Where a guitar's neck meets the body, its mahogany heel ends in a flat foot with exposed grain. This part finishes that foot and takes the pressure of a strap button screwed on through it.

Datum: the foot's centreline at the body. The foot is 20 mm wide at the body and narrows in a blunt curve to its tip, 29 mm out. The button's base is 10 mm across and sits 18 mm out; its 3 mm wood screw goes on into the heel. A jerk on the strap, 100 N sideways, tips the button and presses the edge of its base into the surface with up to 140 N. The body's back lies 7 mm beyond the foot, and cap and heel should not stand proud of it. Stage use; 2,000 a year.

The button's edge would dent mahogany, so the cap is rosewood, which is harder and also gives the heel a dark finish. It is routed from 2.5 mm board to the foot's own outline and glued on, so that heel and cap read as one shape.

At 2.5 mm it spreads the button's pressure, ends 4.5 mm short of the back's surface, and leaves most of the screw's length below the button for the heel. The hole is 3.2 mm, a clearance for the 3 mm screw: the thread pulls only in the heel and clamps the cap instead of splitting it. The button's base lies at least 3 mm inside the edge all round. The outside is varnished and the glue face left bare.

CAD program (OpenSCAD, mm):

```openscad
// Heel cap.

$fn = 96;

heel_w = 20;
heel_depth = 29;
fullness = 1.5;
heel_cap_t = 2.5;
strap_y = -18;
strap_screw = [3, 25];
eps = 0.01;

half = heel_w / 2;
arch = [
    [half, 0],
    [half, -fullness * heel_depth],
    [0, -(8 - 4 * fullness) / 3 * heel_depth],
    [-half, -fullness * heel_depth],
    [-half, 0]
];

// Point at t on the Bezier curve with control points p
function bezier(p, t) =
    len(p) == 1
        ? p[0]
        : bezier([for (i = [0 : len(p) - 2]) (1 - t) * p[i] + t * p[i + 1]], t);

module heel_cap() {
    difference() {
        translate([0, 0, -heel_cap_t])
            linear_extrude(heel_cap_t)
                polygon([for (i = [0 : $fn]) bezier(arch, i / $fn)]);

        translate([0, strap_y, -heel_cap_t - eps])
            cylinder(r = strap_screw[0] / 2 + 0.1, h = heel_cap_t + 2 * eps);
    }
}

heel_cap();
```
